Middle shaft of a two-stage spur drive that rolls a robot's forearm. Datum: inner face of the rear bearing, x forward along the shaft; mm.

- Bearings: two cylindrical roller bearings, 25 x 52 x 15, at x -15 to 0 and 80 to 95.
- Input: a wheel with a 30 bore and an 8 wide keyway, its hub from x 2 to 30.
- Output: drives a wheel of 124 teeth, module 2.5, at x 40 to 75, with 175 between the axes.
- Torque: 258 N m peak, in both directions.
- Runs in oil.
- Tooth flanks cannot be ground after hardening; the drive's play is set at assembly.
- Needed: 600 a year.

A centre distance of 175 mm leaves 16 teeth for the pinion, 40 mm on the pitch circle. Its root is only 33.75 mm across. A loose pinion on a 25 mm shaft would have about 1 mm of steel above its keyway, so I cut the teeth into the shaft.

The peak torque puts 258 / 0.020 = 12.9 kN on the teeth, 13.7 kN with the pressure angle. With the wheel's push added, that bends the shaft with about 300 N m at the pinion, or 80 MPa at its root, and the key seat sees about as much. 16MnCr5 is case-hardened at the teeth and stays tough inside.

The teeth are 39 mm wide, 2 mm more than the mate at each end, and cut 0.08 mm thin to allow for the quench. The wheel's seat is ground to 30.03 mm for a press fit with a 22 mm key, and a 33 mm collar locates it.

The part in FreeCAD (millimetres):

```python
"""Layshaft, drawn along z. The inner face of the rear bearing, the brief's x = 0, lies at z = -218; forward is +z."""

import math
import FreeCAD as App
import Part
from FreeCAD import Vector

TIGHT, SNUG = 0.03, 0.01  # interference of hubs and large bearing rings; of keyed pinions and the rings of small roller bearings


def polar(r, angle):
    return r * math.cos(math.radians(angle)), r * math.sin(math.radians(angle))


GEAR_4B = (2.5, 16, 124)
CASE_FLOOR = -138
LAY_BEARING = (25, 52, 15)  # cylindrical roller bearing NJ 205
LAY_REAR_X = -218


def contour(start, steps, edge=0.5):
    """(radius, z) along the outside, with its standing corners chamfered. Steps of (diameter, z where it ends) along z from start."""
    points, z = [], start
    for k, (d, end) in enumerate(steps):
        for other, level, way in ((k - 1, z, 1), (k + 1, end, -1)):
            drop = (d - steps[other][0]) / 2 if 0 <= other < len(steps) else math.inf
            c = min(edge, drop / 2)
            points += [(d / 2 - c, level), (d / 2, level + way * c)][::way] if c > 0 else [(d / 2, level)]
        z = end
    return points


def turned(start, steps):
    profile = [(0, start), *contour(start, steps), (0, steps[-1][1])]
    points = [Vector(r, 0, z) for r, z in profile]
    face = Part.Face(Part.makePolygon(points + points[:1]))
    return face.revolve(Vector(0, 0, 0), Vector(0, 0, 1), 360)


def gaps(module, count, low, high, backlash):
    """The gaps between involute teeth of 20 degrees, one of them on +x. For want of a gear grinder they stay as hardened, and are cut thinner by backlash, which takes up the quench"""
    pitch, pressure = module * count / 2, math.radians(20)
    base, root, top = pitch * math.cos(pressure), pitch - 1.25 * module, module * (count + 2) / 2 + 0.2

    def involute(r):
        a = math.acos(min(base / r, 1))
        return math.tan(a) - a

    def half(r):
        return math.degrees(math.pi / 2 / count - backlash / 2 / pitch + involute(pitch) - involute(r))

    step = 360 / count
    radii = [base + (top - base) * t for t in (0, 0.1, 0.35, 0.7, 1)]

    def from_gap(modules):
        return step / 2 - math.degrees(modules * module / root)

    foot, edges = from_gap(0.2), []
    for k in range(count):
        def on(r, angle):
            return Vector(*polar(r, k * step + angle), low)

        sides = []
        for s in (-1, 1):
            flank = Part.BSplineCurve()
            flank.interpolate([on(r, s * half(r)) for r in radii])
            # a pinion's roots have the hob's fillet
            fillet = Part.Arc(on(root, s * foot), on(root + 0.22 * module, s * from_gap(0.475)), on(base, s * half(base)))
            sides.append([fillet.toShape(), flank.toShape()])
        tip = Part.LineSegment(on(top, -half(top)), on(top, half(top))).toShape()
        floor = Part.LineSegment(on(root, foot), on(root, step - foot)).toShape()
        edges += [*sides[0], tip, *sides[1][::-1], floor]
    gear = Part.Face(Part.Wire(edges)).extrude(Vector(0, 0, high - low))
    return Part.makeCylinder(top + 2, high - low, Vector(0, 0, low)).cut(gear)


def key_slot(ends, low, high):
    """A slot along z, cut along x from low to high; its ends are (y, z, radius)."""
    (y, z0, r), (_, z1, _) = ends
    a, b = Vector(low, y - r, z0), Vector(low, y + r, z0)
    c, d = Vector(low, y + r, z1), Vector(low, y - r, z1)
    wire = Part.Wire([
        Part.Arc(a, Vector(low, y, z0 - r), b).toShape(),
        Part.LineSegment(b, c).toShape(),
        Part.Arc(c, Vector(low, y, z1 + r), d).toShape(),
        Part.LineSegment(d, a).toShape(),
    ])
    return Part.Face(wire).extrude(Vector(high - low, 0, 0))


BACKLASH = 0.08
LAY_X = (-208, -188)
MODULE, COUNT = GEAR_4B[:2]
TEETH_LOW, TEETH_HIGH = -180, -141
JOURNAL = LAY_BEARING[0] + SNUG
LAY_STEPS = [
    (JOURNAL, LAY_REAR_X),
    (30 + TIGHT, LAY_X[1]),
    (33, TEETH_LOW),
    (MODULE * (COUNT + 2), TEETH_HIGH),
    (31, CASE_FLOOR),
    (JOURNAL, CASE_FLOOR + LAY_BEARING[2]),
]
LAY_KEY, LAY_KEY_FLOOR = [(0, -209, 4), (0, -195, 4)], 11  # DIN 6885 A 8x7x22

shaft = turned(LAY_REAR_X - LAY_BEARING[2], LAY_STEPS)
# the seam of the turned faces lies in a tooth gap, away from the key
shaft = shaft.rotated(Vector(0, 0, 0), Vector(0, 0, 1), 180 + 180 / COUNT)
shaft = shaft.cut(gaps(MODULE, COUNT, TEETH_LOW, TEETH_HIGH, BACKLASH))

result = shaft.cut(key_slot(LAY_KEY, LAY_KEY_FLOOR, 20))
Part.show(result)
```
